For transport, a user pushes this screw in from the back of an instrument and drives it into a sliding tower with a flat screwdriver. It runs in a plastic sleeve with a 6.2 mm bore, 11 mm long; outside that, a 9 mm counterbore 11 mm deep holds a spring of 8 mm outside diameter. The tower's plate, 9.5 mm thick with an M6 thread, stands 12 mm beyond the sleeve's inner end. Released, the spring is 19 mm long and must hold the screw clear of the plate; a DIN 6799 size 5 clip at the sleeve's inner end keeps the screw captive. In a 20 g shock the 3 kg tower pushes sideways with 600 N. We need 1,000 a year.

The sideways load sets the material. If the sleeve holds the screw sideways but does not keep it straight, 600 N over the 12 mm gap bends the thread's root, 4.77 mm across, to 7,200 / 10.67 = 675 MPa. Type 304 yields near 215 MPa and would stay bent; 17-4PH yields at about 720 MPa in the H1150 condition.

The part is turned from bar. A 6 mm shank runs in the sleeve with 0.2 mm play. The 15 mm head covers the counterbore and gives the spring its seat. Released, the head stands 8 mm off the sleeve and the tip stops 2 mm short of the plate. Pushed home, it reaches 6 mm into the thread, one diameter.

The clip's groove is 5 mm across and 0.8 mm wide. M6 thread covers only the last 7 mm, so the sleeve bears on plain shank when the screw is released. The tip is chamfered to find the hole, and the head has a milled slot 1.6 mm wide and 1.5 mm deep.

CAD program (FreeCAD, mm):

```python
"""Lock screw, released; its head is up, and the sleeve runs from z = -8, its inner end, to z = 14."""

import FreeCAD as App
import Part
from FreeCAD import Vector

LOCK_TRAVEL = 8
LOCK_NOSE = 14


def turned(*profile):
    """A round body from its corners (radius, z)."""
    points = [Vector(r, 0, z) for r, z in profile]
    face = Part.Face(Part.makePolygon(points + points[:1]))
    return face.revolve(Vector(0, 0, 0), Vector(0, 0, 1), 360)


def slot_face(length, width, z):
    """A round-ended slot along X, centred on the Z axis."""
    r = width / 2
    x = length / 2 - r
    return Part.Face(Part.Wire([
        Part.LineSegment(Vector(-x, -r, z), Vector(x, -r, z)).toShape(),
        Part.Arc(Vector(x, -r, z), Vector(x + r, 0, z), Vector(x, r, z)).toShape(),
        Part.LineSegment(Vector(x, r, z), Vector(-x, r, z)).toShape(),
        Part.Arc(Vector(-x, r, z), Vector(-x - r, 0, z), Vector(-x, -r, z)).toShape(),
    ]))


LOCK_KNOB = LOCK_NOSE + LOCK_TRAVEL
LOCK_SCREW = [(0, -18), (2.4, -18), (3, -17.4), (3, -8.8), (2.5, -8.8), (2.5, -8), (3, -8), (3, LOCK_KNOB), (7.5, LOCK_KNOB), (7.5, LOCK_KNOB + 4.5), (7, LOCK_KNOB + 5), (0, LOCK_KNOB + 5)]
LOCK_SLOT = (12, 1.587, 1.5)

screw = turned(*LOCK_SCREW)
slot = slot_face(*LOCK_SLOT[:2], LOCK_SCREW[-1][1]).extrude(Vector(0, 0, -LOCK_SLOT[2]))

result = screw.cut(slot)
Part.show(result)
```
